A 19 mm steel handlebar lies in two steel saddles, each 16 mm wide and 44 mm long, on the steering column of a one-off vehicle. Each saddle has two M6 threads 30 mm apart, astride the bar, and its top face ends 0.5 mm below the bar's axis; M6 × 30 cap screws, tightened to about 6 kN each, will hold the upper half that you are to design. A rider's 600 N on the grips, 85 mm higher than the clamped length, tries to turn the bar with 51 N m, shared by the two clamps.

Each clamp must resist about 26 N m by friction. Two screws at 6 kN press with 12 kN, and at a friction of 0.15 on both sides of a 19 mm bar that holds 0.15 × 12,000 × 0.019 = 34 N m.

This works only if the screws load the bar and not the joint. The cap therefore stops 0.5 mm above the bar's axis, which leaves a 1 mm gap to the saddle. It matches the saddle's 16 × 44 mm plan and has 5.5 mm of metal over the bar. With its top 15 mm above the axis, a 30 mm screw leaves 14.5 mm for the saddle's thread.

The holes are 6.6 mm and leave 2.2 mm to the bar's bore at the joint line. The cap is milled on its side from 6061-T6, so profile and bore are cut in one setting. The upper corners have a 2 mm radius for the rider's sake.

The part in build123d (millimetres):

```python
"""Bar cap, drawn upside down: the bar's axis is X through the origin, and the cap's top faces -Z."""

from build123d import *

BAR_D = 19
CAP_H = 15
CLAMP_W = 16
CLAMP_L = 44
CLAMP_PITCH = 30
CUT = Mode.SUBTRACT


def outline(corners, plane=Plane.XY):
    """A closed sketch through corners (a, b) or (a, b, radius)."""
    with BuildSketch() as flat:
        with BuildLine():
            Polyline(*[c[:2] for c in corners], close=True)
        make_face()
        for a, b, r in (c for c in corners if c[2:] and c[2]):
            fillet(flat.vertices().sort_by_distance((a, b, 0))[0], r)
    face = flat.face()
    return plane * (face if face.normal_at().Z > 0 else -face)


def both_halves(half):
    """The corners of an outline that is symmetric about a = 0."""
    return [*half, *[(-c[0], *c[1:]) for c in reversed(half) if c[0]]]


def holes(d, spots, plane=Plane.XY, reach=(-1000, 1000)):
    """Holes square to the plane."""
    add([Solid.make_cylinder(d / 2, reach[1] - reach[0], Plane(plane.from_local_coords((*p, reach[0])), plane.x_dir, plane.z_dir)) for p in spots], mode=CUT)


CLAMP_HOLES = [(0, side * CLAMP_PITCH / 2) for side in (-1, 1)]
high = CAP_H
corner = 2
hole = 6.6

with BuildPart() as clamp:
    extrude(outline(both_halves([(CLAMP_L / 2, -high, corner), (CLAMP_L / 2, -0.5)]), Plane.YZ), CLAMP_W / 2, both=True)
    holes(BAR_D, [(0, 0)], Plane.YZ)
    holes(hole, CLAMP_HOLES)

result = clamp.part
```
